Each front swivel castor of a 163 kg mobile robot bolts up under a support, which passes its load to the chassis. Design that support. Datum: the castor's swivel axis and the ground; y points outboard.

- Castor plate: 77 (y) x 67 mm, top face at 125 high, four M8 screws from below at 61.5 (y) x 51.5.
- Floor plate: top at 36.8, inboard of the castor.
- Chassis side wall: inner face at y = 99.6. It starts 22 mm ahead of the axis and runs rearward.
- A round splash wall, 180 in diameter about the axis, rises to the support's flat underside.
- Loads: 520 N upward, when one castor takes the pair's load on uneven ground, up to 30 mm off the axis as the wheel trails; and 200 N rearward at a 10 mm sill.
- There is no access for nuts above.
- 200 a year, for both sides of the robot.

With no access for nuts, the M8 threads must be in the support itself. That sets the sheet: 6.35 mm S235 gives five turns, where 3.4 mm would give fewer than three.

One fold makes the shape. The top spans from the side wall to a leg that stands on the floor plate. The leg's inner face is 98 mm from the axis, and the 8 mm bend ends at 90, just where the splash wall needs a flat underside.

The plate is 84 mm wide, 8.5 mm beyond the castor's plate on each side. Over the 198 mm span, 520 N gives 25.7 N m, and 7.8 more when the wheel trails sideways: 59 MPa. The sill's push twists each half with about 11.5 N m, another 11 MPa in shear. Both are low for S235.

The piece is symmetrical fore and aft, so turned round it serves the other side.

The model, in build123d:

```python
"""Front castor bridge."""

import math
from build123d import *

FLOOR_Z = 32
FLOOR_T = 4.76
FLOOR_TOP = FLOOR_Z + FLOOR_T
SHELL_T = 3.42
SHELL_HALF = 277
SHELL_INSIDE = SHELL_HALF - SHELL_T
FRONT = 0
CASTOR_Y = (174, 188)
SPLASH_D = (180, 150)
BRIDGE_T, BRIDGE_R, BRIDGE_W = 6.35, 8, 84
CASTOR_H = (125, 100)
CASTOR_HOLES = (61.5, 51.5)
DOWN = (Align.CENTER, Align.CENTER, Align.MAX)
BOTH = (-1, 1)


def grid(x, y):
    """Two or four places, x and y apart."""
    return sorted({(i * x / 2, j * y / 2) for i in BOTH for j in BOTH})


def drill(places, d, depth, mode=Mode.SUBTRACT):
    with Locations(*places):
        Cylinder(d / 2, depth, align=DOWN, mode=mode)


def bent(plane, points, t, r):
    """Section of a bent sheet: one face runs through the points, the metal lies to their left, r is the inner radius."""
    points = [Vector(*p) for p in points]
    ways = [(b - a).normalized() for a, b in zip(points, points[1:])]
    lefts = [Vector(-w.Y, w.X) for w in ways]
    sides = []
    for depth in (0, t):
        edges, last = [], points[0] + lefts[0] * depth
        for k in range(1, len(ways)):
            turn = ways[k - 1].get_signed_angle(ways[k], Vector(0, 0, 1))
            radius = r + (t - depth if turn > 0 else depth)
            corner = points[k] + (lefts[k - 1] + lefts[k]) * (depth / (1 + lefts[k - 1].dot(lefts[k])))
            reach = radius * math.tan(math.radians(abs(turn) / 2))
            start, end = corner - ways[k - 1] * reach, corner + ways[k] * reach
            edges += [Edge.make_line(last, start), Edge.make_tangent_arc(start, ways[k - 1], end)]
            last = end
        sides += edges + [Edge.make_line(last, points[-1] + lefts[-1] * depth)]
    ends = [Edge.make_line(points[k], points[k] + lefts[k] * t) for k in (0, -1)]
    return plane * Face(Wire(sides + ends))


end = FRONT

top, leg = CASTOR_H[end] + BRIDGE_T, -SPLASH_D[end] / 2 - BRIDGE_R - BRIDGE_T
with BuildPart() as bridge:
    extrude(bent(Plane.YZ, [(SHELL_INSIDE - CASTOR_Y[end], top), (leg, top), (leg, FLOOR_TOP)], BRIDGE_T, BRIDGE_R), BRIDGE_W / 2, both=True)
    chamfer(bridge.edges().filter_by(Axis.Z).group_by(Axis.Y)[-1], 8)
    drill([Pos(x, y, top) for y, x in grid(*CASTOR_HOLES)], 8, BRIDGE_T)

result = bridge.part
```
